- Supports sheet steel, 1500 mm wide, while a laser cuts through it from above. The beam also cuts into the support, which is thrown away when worn.
- It stands on edge in three slots, 3.8 mm wide: at its middle and 765 mm to either side.
- The slots' floors are level, and the sheet lies 60 mm above them.
- Walls at the ends are 1590 mm apart.
- Load: 180 N, spread over the sheet's width.
- The sheet is earthed through this part.
- Touch the sheet as little as possible. The user must be able to cut spares on a table of 1500 x 3000 mm.
- 6200 a year, plus spares.

As a throwaway piece it has to be cheap: a flat strip of 3 mm S235, laser cut, with no bend and no coating but oil. Bare steel also earths the sheet. At 1584 mm it leaves 3 mm to each end wall, and fits along the user's own table.

The slat has 39 teeth, 40 mm apart, with tips only 2 mm wide; a centred sheet rests on 37 of them, as the outermost two stand just beyond its edges. Little metal lies under the cut, so less spatter is thrown back and fewer parts weld on.

Teeth 22 mm high leave 38 mm of solid strip. Over two spans of 765 mm, 180 N gives about 12 MPa there and a sag below 0.1 mm, so there is ample metal for the beam to eat before the slat is weak.

The model, in FreeCAD:

```python
"""Slat, drawn lying flat: x runs along it from its middle, y up from the slots' floors, z through its thickness."""

import FreeCAD as App
import Part
from FreeCAD import Vector

TABLE_TUBE = (50, 100, 3)
TABLE_X = 845
TABLE_W = 2 * (TABLE_X - TABLE_TUBE[0])
SLAT_T = 3
SLAT_H = 60
TEETH, TOOTH_PITCH, TOOTH_H, TOOTH_TIP = 39, 40, 22, 2


def row(count, pitch):
    return [(k - (count - 1) / 2) * pitch for k in range(count)]


def sheet(outline, t):
    """Returns a flat sheet on the XY plane."""
    points = [Vector(x, y, 0) for x, y in outline]
    return Part.Face(Part.makePolygon(points + points[:1])).extrude(Vector(0, 0, t))


half, valley = TABLE_W / 2 - 3, SLAT_H - TOOTH_H
edge = [(TEETH * TOOTH_PITCH / 2, valley)]
for x in row(TEETH, TOOTH_PITCH)[::-1]:
    edge += [(x + TOOTH_TIP / 2, SLAT_H), (x - TOOTH_TIP / 2, SLAT_H), (x - TOOTH_PITCH / 2, valley)]
slat = sheet([(-half, 0), (half, 0), (half, valley), *edge, (-half, valley)], SLAT_T)

result = slat
Part.show(result)
```
